A robot's hollow mast is open at the rear. This part closes it and carries a radio. Datum: middle of the mast's foot, z up.

- Mast: 110 mm wide, 380 mm high. Its rear flanges start 34 mm from the middle and hold M4 nuts at x ±42, z 24 to 356 in steps of 83.
- A 16 mm wide foam seal, 3 mm thick when free, lies on each flange, held at 2 mm by rings at the nuts. A strip of the same foam joins the two along the floor's rear edge, from z 0 to 8.
- A cap seals on the top edge at z 380.
- Radio outside: 62 x 68 x 80 mm, 0.5 kg with its antenna. M4 threads at x ±22, z 231 and 281; a 14 mm lead spigot at z 256. A 26 mm sealing ring round the spigot and a sealing washer at each screw lie between radio and plate.
- Condensate collects on the mast's floor at z 8 and must run out.
- Knocks of 10 g; IP55 above the floor.
- It must come off for service; 300 a year.

A flat plate does all of this, so it is laser-cut from 2 mm 5052 and powder-coated. It is 102 mm wide, inside the mast's 110, and exactly 380 mm high, because the cap seals on its top edge.

The foam decides the thickness. At about 50 kPa a 16 mm strip pushes with 0.8 N/mm. Between screws 83 mm apart the plate's edge then bows by roughly 0.1 mm, little beside the foam's working squeeze. Ten 4.5 mm holes take the screws.

Four more holes hold the radio from inside, so plate and radio come off together. In a 10 g knock it pulls with only 50 N. A 16 mm hole passes its spigot with 1 mm to spare all round.

The 6 mm drain is centred at z 10. It spans 7 to 13, so its lower edge lies just under the floor's level and no puddle stays.

The model, in build123d:

```python
"""The mast's rear plate, drawn flat: y is the brief's z, and z = 0 is the face on the foam."""

from build123d import *

CLEAR = {3: 3.4, 4: 4.5, 5: 5.5, 6: 6.6, 8: 9, 10: 11}


def grid(x, y, centre=(0, 0)):
    """Four places, x and y to each side of the centre."""
    return [(centre[0] + i * x, centre[1] + j * y) for i in (-1, 1) for j in (-1, 1)]


TOWER_W = 55
TOWER_H = 380
TOWER_T = 2
DRAIN_D = 6
DRAIN_Z = 10
BACK_SCREWS = [(x, 24 + 83 * k) for x in (-42, 42) for k in range(5)]
LEAD_HOLE = 16
RADIO_Z = 256
RADIO_SCREWS = grid(22, 25)
CUT = Mode.SUBTRACT
LOW = (Align.CENTER, Align.CENTER, Align.MIN)


def bosses(d, zs, at=((0, 0),), on=Plane.XY, mode=Mode.ADD):
    with Locations(*[Location(on) * Pos(x, y, min(zs)) for x, y in at]):
        Cylinder(d / 2, abs(zs[1] - zs[0]), align=LOW, mode=mode)


def holes(d, zs, at=((0, 0),), on=Plane.XY):
    bosses(d, zs, at, on, CUT)


def rounded(w, h, r):
    with BuildSketch() as s:
        RectangleRounded(w, h, r)
    return s.sketch


def prism(sketch, zs, on=Plane.XY, mode=Mode.ADD):
    extrude(on.offset(zs[0]) * sketch, amount=zs[1] - zs[0], dir=on.z_dir, mode=mode)


def shifted(points, by):
    return [(x + by[0], y + by[1]) for x, y in points]


with BuildPart() as p:
    prism(Pos(0, TOWER_H / 2) * rounded(2 * (TOWER_W - 4), TOWER_H, 1), (0, TOWER_T))
    holes(CLEAR[4], (0, TOWER_T), BACK_SCREWS + shifted(RADIO_SCREWS, (0, RADIO_Z)))
    holes(LEAD_HOLE, (0, TOWER_T), [(0, RADIO_Z)])
    holes(DRAIN_D, (0, TOWER_T), [(0, DRAIN_Z)])

result = p.part
```
